Below the lower ball bearing of a vacuum pump's shaft, one part must hold the inner ring on the shaft and feed the bearing with oil, at 60,000 rpm, clockwise seen from above. Measured down from the underside of that ring, which is 8 mm in bore and 12.5 mm outside, the 8 mm journal goes on for 2 mm and an M6 x 1 thread runs from 4 to 10 mm; a fixed disc of 16 mm bore surrounds the shaft from 0.8 to 6.8 mm, two oil-soaked felt tongues stand 9 mm apart from 9.5 to 11.5 mm, and the oil cup's floor is at 17.5 mm. Magnets pull the shaft upward with 40 N, which this part passes to the ring, and it must come off from below for bearing changes; 1,500 a year.

Rotation itself can lift the oil if the surface widens upward. The nut is a cone, 8.5 mm at the tip and 12 mm at the bearing. Where it is 10 mm across, the pull along its 6.2° slope is 6,283² x 0.005 x 0.109 = 21,500 m/s², some 2,200 times gravity, so the film climbs. At the felt the cone measures 9.5 to 9.9 mm, so the tongues, 9 mm apart, press lightly on it.

The taper runs right up to the top face. If it stopped 2 mm short, in a plain 12 mm cylinder, the upward pull there would be nil and oil could be flung off against the disc before it reaches the ring.

The 12 mm top face bears on the inner ring alone, whose outside is 12.5 mm.

A thread does not centre well enough for this speed. The mouth is therefore bored 8.02 mm, to fit closely over the last 2 mm of journal. The thread is right-handed, so run-up tends to tighten it.

The tip carries a 7 mm hexagon for a socket from below. The nut is 16 mm long, which leaves 1.5 mm over the cup's floor. It is turned from 304, which does not rust.

The part in OpenSCAD (millimetres):

```openscad
// Cone nut. Centred on the journal; run-up tightens its right-hand thread. The cone lifts oil from the wiper into the bearing.

$fn = 96;
eps = 0.01;

CLOSE = 0.02;
DRILL_PAST = 2;  // core hole beyond a blind thread
BEARING_BORE = 8;
CONE_D = 12;
CONE_TIP_D = 8.5;
CONE_H = 16;
CONE_FLATS = 7;
CONE_FLAT_H = 3;
CONE_PILOT = 2.5;
CONE_THREAD = 11.5;
SHAFT_THREAD = 6;
SHAFT_CORE = 5;

CONE_NUT = [
    [CONE_TIP_D, -CONE_H], [CONE_D, 0],
    [BEARING_BORE + CLOSE, 0], [BEARING_BORE + CLOSE, -CONE_PILOT],
    [0, -CONE_PILOT], [0, -CONE_H]
];

module half_section(corners) {
    polygon([for (c = corners) [c[0] / 2, c[1]]]);
}

// A blind thread along -z, with its core hole.
module tapped(thread_d, core_d, depth) {
    translate([0, 0, -depth])
        cylinder(d = thread_d, h = depth);
    translate([0, 0, -depth - DRILL_PAST])
        cylinder(d = core_d, h = depth + DRILL_PAST);
}

difference() {
    rotate_extrude()
        half_section(CONE_NUT);

    tapped(SHAFT_THREAD, SHAFT_CORE, CONE_THREAD);

    // hexagon for a socket
    translate([0, 0, -CONE_H - eps])
        linear_extrude(CONE_FLAT_H + eps)
            difference() {
                circle(d = CONE_D);
                circle(d = CONE_FLATS / cos(30), $fn = 6);
            }
}
```
